At the bottom of a welding positioner, two steel posts stand 180 mm apart, face to face. They need a tie that also stops the descending head. Measure from the middle between the posts and from the top of the base plate.

The head comes down on a polyurethane buffer, 20 mm in diameter. It should touch at 100 mm height, 76 mm to the right of the middle. Cranked down hard, it presses with 6.6 kN. The buffer's centre is 12 mm behind the posts' front faces.

An electrical box hangs on the rear of the tie by two M8 bolts, 78 mm either side of the middle and 31 mm up. The posts are S235 tube with 3 mm walls. Spatter and dust reach this area. Quantity: 150 a year.

A plate on edge does both jobs: it is deep in the direction of the push, and it can be welded to both posts over its full height. It is laser-cut from S235, 180 x 100 x 12 mm.

The buffer lands only 14 mm from the right post, which takes 166/180 of the push, or 6.1 kN. Over the plate's end that is 6,100/(100 x 12) = 5 MPa, so strength doesn't set the thickness. The buffer does. A 12 mm edge under a 20 mm buffer supports about 225 mm², so the rubber sees 29 MPa. A 6 mm edge would nearly double this.

Two 9 mm holes, 156 mm apart and 31 mm up, take the box's M8 bolts. They are drilled, since they are smaller than the plate is thick and our laser doesn't cut such holes cleanly.

The part in FreeCAD (millimetres):

```python
"""Cross plate, drawn lying on its rear face: x runs from the middle between the posts, y is the height above the base plate."""

import FreeCAD as App
import Part
from FreeCAD import Vector

CLEAR = {3: 3.4, 4: 4.5, 5: 5.5, 6: 6.6, 8: 9.0, 10: 11.0, 12: 13.5}
POST_W = 50
POST_X = 115
GAP = 2 * POST_X - POST_W
CROSS_H = 100
CROSS_T = 12
CROSS_BOLT_X, CROSS_BOLT_H = 78, 31

plate = Part.makeBox(GAP, CROSS_H, CROSS_T, Vector(-GAP / 2, 0, 0))
for x in (-CROSS_BOLT_X, CROSS_BOLT_X):
    hole = Part.makeCylinder(CLEAR[8] / 2, CROSS_T + 2, Vector(x, CROSS_BOLT_H, -1))
    plate = plate.cut(hole)

result = plate
Part.show(result)
```
